A 48 kg steel door swings on two pivots, one above the other, and needs a bearing in each. Its hinge arms are painted stainless, 8 mm thick, with a 25 mm hole. Each turns about the shoulder of a fixed screw, 16 mm in diameter, that stands on a painted bracket.

Heights are from the bracket's top. At the lower pivot the arm's underside runs at 3 mm, and the screw's head sits at 16 mm. This pivot carries the door's whole weight, 470 N. At the upper one the arm runs at 8 mm and the head sits at 25 mm; that pivot must float and only steady the door. Sideways, each takes about 250 N. The door turns through some 190 degrees, by hand, several times a shift. Nobody will oil it. Use the same part in both places: 24 a year.

The lower bearing has to carry weight as well as side load, so the bush has a flange. I turn it from phosphor bronze, which runs on a steel shoulder at these low pressures without regular oiling.

The flange is 3 mm thick and holds the arm at its height, so paint never rubs on paint. At 50 mm diameter it spreads the weight: 470 / 1,760 mm² = 0.27 MPa. But it turns on the lower bracket, and would grind paint there to grit beside a dry bearing. So I ask the bracket's designer to have the top of the lower one masked before painting, over a 54 mm circle round the screw, so that bronze runs on bare steel there too. That is 2 mm wider than the flange all round, except at the front: there the bracket ends flush with the flange, and the mask laps over its edge.

The body is 25.07 mm for a press fit in the arm's 25 mm hole, with a tapered end to start it. The bore is 16.1 mm, since pressing closes it slightly and it must still turn freely on the 16 mm shoulder.

In all the bush is 15.5 mm long. Under the lower screw's head that leaves 0.5 mm of end play, and the side load presses with only 250 / (16 × 15.5) = 1 MPa. On the upper shoulder the same bush has 5 mm free below and 4.5 above, so it floats as asked.

The part in build123d (millimetres):

```python
"""Pivot bush."""

from build123d import *

LEAD_IN = 0.5  # chamfer at the bore's upper end
BUSH_SEAT = 25
BUSH_BORE, BUSH_FIT = 16.1, BUSH_SEAT + 0.07
BUSH_PROFILE = [(BUSH_BORE / 2, 0), (25, 0), (25, 3), (BUSH_FIT / 2, 3), (BUSH_FIT / 2, 14.5), (12, 15.5), (BUSH_BORE / 2 + LEAD_IN, 15.5), (BUSH_BORE / 2, 15.5 - LEAD_IN)]


def outline(points, radius=0):
    with BuildSketch() as sketch:
        with BuildLine():
            Polyline(*points, close=True)
        make_face()
        if radius:
            fillet(sketch.vertices(), radius)
    return sketch.sketch


def turned(profile, mode=Mode.ADD):
    """Revolves (radius, z) points about Z."""
    revolve(Plane.XZ.location * outline(profile), Axis.Z, mode=mode)


with BuildPart() as piece:
    turned(BUSH_PROFILE)

result = piece.part
```
